Hold an infrared LED and a window mask in line, on an aluminium face, with no stray light. 4,000 a year, up to 60 °C.

Origin: beam axis on that face, z up, +x away from the encoder's shaft (axis at x = -16.2). In mm:

- Face: M2 threads at (0, ±11); 2 H7 holes, 2.8 deep, at (2.5, ±8.25).
- LED: can 8.2 x 5.2, with a 9.2 x 0.4 rim at its foot; lens 1.8 high above. Leads reach 2.5 below and must stay clear of the face.
- Mask: 0.2 foil, 10 x 11, its underside at z = 11; two 1.2 holes at (2.5, ±4.05). It must sit within 0.05 of true.
- Round the shaft: a ring 24 in diameter, 1.5 high; above z = 4 a hub 15 in diameter. A disc of 35 turns at z = 11.4.
- The cover's bore is 47.6, round the shaft.

Position matters most, so the locating features are moulded in one piece with the seats. Black PBT with 30% glass stays stiff at 60 °C and blocks light.

Two 1.96 mm pegs enter the reamed holes, and two 1.16 mm pips pass through the mask: 0.04 mm play each. The pips stand about 1 mm outside the turning disc's rim. M2 screws clamp the feet.

A bridge joins the feet. Its underside, 4.1 mm up, stops the LED's rim, leaves the leads 1.2 mm above the metal and spans the ring round the shaft. On it stands a tube, 11 mm outside with an 8.4 mm bore, that ends at z = 11, 0.3 mm above the lens.

Base and bridge are 1.5 mm thick and the tube 1.3 mm, so the walls cool evenly. Tapered walls and an open arch let the mould part straight, without slides. The two outer corners are cut back 5.5 mm to clear the cover.

The part in OpenSCAD (millimetres):

```openscad
// LED holder.

$fn = 96;

eps = 0.01;

EDGE = 0.3;  // edge break
M2_CLEAR = 2.4;
DECK_Z = 12.5;
LED_D = 8.2;
LED_RIM_L = 0.4;
LED_Z = DECK_Z + 3.7;
HOLDER_W = 11.3;
HOLDER_L = 28;
HOLDER_T = 1.5;
HOLDER_H = 11;
HOLDER_TRIM = 5.5;
ARCH_W = 14;
ARCH_H = LED_Z + LED_RIM_L - DECK_Z;
ARCH_LEAN = 1.5;
HOLDER_SCREW_SPAN = 22;
HOLDER_FILLET = 0.75;
TUBE_D = 11;
TUBE_BORE = LED_D + 0.2;
PEG_X = 2.5;  // pegs and pips stand outside the disc's rim
PEG_PLAY = 0.04;
PEG_HOLE = 2;
PEG_SPAN = 16.5;
PEG_L = 2;
PIP_HOLE = 1.2;
PIP_SPAN = 8.1;
PIP_L = 0.8;
DRAFT = 1;

// The section of the room under the LED holder's bridge.
// Its sides run on below the foot, where the plan trims them.
module arch(grown = 0) {
    foot = ARCH_W / 2 + grown;
    crown = ARCH_W / 2 - ARCH_LEAN + grown / 2;
    top = ARCH_H + grown;
    low = 2 * foot - crown;
    r = HOLDER_FILLET + grown;
    offset(r = r) offset(delta = -r)
        polygon([[-low, -top], [low, -top], [crown, top], [-crown, top]]);
}

// Plate and bridge, seen along x.
module section() {
    difference() {
        offset(r = -HOLDER_FILLET) offset(delta = HOLDER_FILLET) {
            translate([-HOLDER_L / 2 - eps, -HOLDER_T])
                square([HOLDER_L + 2 * eps, 2 * HOLDER_T]);
            arch(HOLDER_T);
        }
        arch();
    }
}

// The drafted outline, with rounded corners.
module plan() {
    x = HOLDER_W / 2;
    y = HOLDER_L / 2;
    trim = HOLDER_TRIM + HOLDER_T * tan(22.5);
    corners = [
        [-x + HOLDER_T, y - HOLDER_T],
        [x - trim, y - HOLDER_T],  // clears the cover
        [x - HOLDER_T, y - trim]
    ];
    hull()
        for (c = corners, side = [-1, 1])
            translate([c[0], side * c[1], 0])
                cylinder(h = HOLDER_H, r1 = HOLDER_T, r2 = HOLDER_T - HOLDER_H * tan(DRAFT));
}

// A pin that stands on z = 0, with a chamfered tip.
module pin(d, l) {
    r = d / 2;
    c = EDGE / 2;
    rotate_extrude()
        polygon([[0, -eps], [r, -eps], [r, l - c], [r - c, l], [0, l]]);
}

module holder() {
    tube_l = HOLDER_H - ARCH_H;

    difference() {
        union() {
            intersection() {
                rotate([90, 0, 90])
                    linear_extrude(HOLDER_W + 2 * eps, center = true) section();
                plan();
            }
            translate([0, 0, ARCH_H + eps])
                cylinder(h = tube_l - eps, r1 = TUBE_D / 2, r2 = TUBE_D / 2 - tube_l * tan(DRAFT));
        }
        translate([0, 0, ARCH_H - eps])
            cylinder(h = tube_l + 2 * eps, r1 = TUBE_BORE / 2, r2 = TUBE_BORE / 2 - tube_l * tan(DRAFT / 2));
        for (side = [-1, 1])
            translate([0, side * HOLDER_SCREW_SPAN / 2, -eps])
                cylinder(h = HOLDER_T + 2 * eps, d = M2_CLEAR);
    }

    for (side = [-1, 1]) {
        translate([PEG_X, side * PEG_SPAN / 2, 0])
            mirror([0, 0, 1]) pin(PEG_HOLE - PEG_PLAY, PEG_L);
        translate([PEG_X, side * PIP_SPAN / 2, HOLDER_H])
            pin(PIP_HOLE - PEG_PLAY, PIP_L);
    }
}

holder();
```
